- Lines the rear mouth of a robot forearm's hose way, and keeps a cable bundle off a turning pipe.
- Datum: the outer face of the elbow's rear cover; levels count forward.
- Cover: 4 mm thick, 72.3 mm hole, four M4 threads on an 87 mm circle.
- Pipe: 61 mm outside, 57 inside, begins at 0.8 mm and runs forward. It turns ±200° at up to 70 rpm.
- Outside the part a 10 mm bundle of wires bends forward through a fixed ring of 88 mm bore at levels 27 to 37, then enters a turning spindle of 90 mm bore at 38.
- Hoses of up to 50 mm in all slide through the middle.
- Grease and splashes must not pass along the pipe.
- 3,000 a year.

Hoses rub inside, wires lie outside and a pipe turns in between, so I want a slippery plastic without sharp edges. Acetal tube, turned, suits this and needs no mould.

The room for the wires sets the wall. A 10 mm bundle within the 88 mm ring leaves at most 68 mm for the sleeve. Mine is 64.4 mm outside and 61.4 inside: a 1.5 mm wall with 0.2 mm of play round the pipe. It reaches to 79 mm, about 41 mm into the spindle, so the wires are past their bend before they can touch the pipe.

At the cover the neck thickens to 72 mm. That leaves 3.7 mm of wall round an inner groove for a greased O-ring on the pipe. Here the rubbing speed is only 0.22 m/s.

A flange, 100 × 6 mm, takes the four screws. Its 57 mm mouth matches the pipe's bore, so hoses meet only a 1.5 mm gap and no step.

CAD program (FreeCAD, mm):

```python
"""Bore liner. +Z points forward; the cover's outer face, the datum, lies at z = 121.2."""

import math
import FreeCAD as App
import Part
from FreeCAD import Vector


def polar(radius, angle):
    return radius * math.cos(math.radians(angle)), radius * math.sin(math.radians(angle))


def bolt_circle(diameter, count, start=0):
    return [polar(diameter / 2, start + 360 * k / count) for k in range(count)]


LEAD_IN = 0.5
SQUEEZED, GASKET_T = 0.8, 1  # the gasket under the cover is fitted at this share of its thickness
GASKET_GAP = SQUEEZED * GASKET_T
BARREL_REAR = 126
REAR_COVER_T = 4
REAR_SEAT = BARREL_REAR - GASKET_GAP - REAR_COVER_T
LINER_GRIP = 6
LINER_SEAT = REAR_SEAT - LINER_GRIP
LINER_BOLTS = bolt_circle(87, 4, 45)
LINER_BOLT_HOLE = 4.5  # M4 clearance
LINER = [LINER_SEAT, (100, REAR_SEAT), (72, 134), (64.4, 200)], [LINER_SEAT, (57, 120.5), (61.4, 200)]  # its sleeve stands between the wires' bend and the turning pipe
LINER_GROOVE = (64.6, 127, 129.6)


def rod(diameter, z0, z1, x=0, y=0):
    return Part.makeCylinder(diameter / 2, z1 - z0, Vector(x, y, z0))


def contour(steps, inside=False, lead=LEAD_IN):
    """Points (radius, level) along turned steps, with a lead-in on every corner that stands out."""
    way, start, points = -1 if inside else 1, steps[0], []
    radii = [-way * math.inf, *(d / 2 for d, _ in steps[1:]), -way * math.inf]
    for before, r, after, (_, end) in zip(radii, radii[1:], radii[2:], steps[1:]):
        first, last = (way * (r - other) > 1.5 * lead and end - start > 2.5 * lead > 0 for other in (before, after))
        points += [(r - way * lead, start), (r, start + lead)] if first else [(r, start)]
        points += [(r, end - lead), (r - way * lead, end)] if last else [(r, end)]
        start = end
    return points


def half_section(outside, inside):
    """The face that a turned piece is revolved from."""
    corners = contour(outside) + contour(inside, True)[::-1]
    points = [Vector(r, 0, z) for r, z in corners]
    return Part.Face(Part.makePolygon(points + points[:1]))


liner = half_section(*LINER).revolve(Vector(0, 0, 0), Vector(0, 0, 1), 360)
holes = [rod(LINER_BOLT_HOLE, LINER_SEAT, LINER_SEAT + LINER_GRIP, x, y) for x, y in LINER_BOLTS]
for tool in holes + [rod(*LINER_GROOVE)]:
    liner = liner.cut(tool)

result = liner
Part.show(result)
```
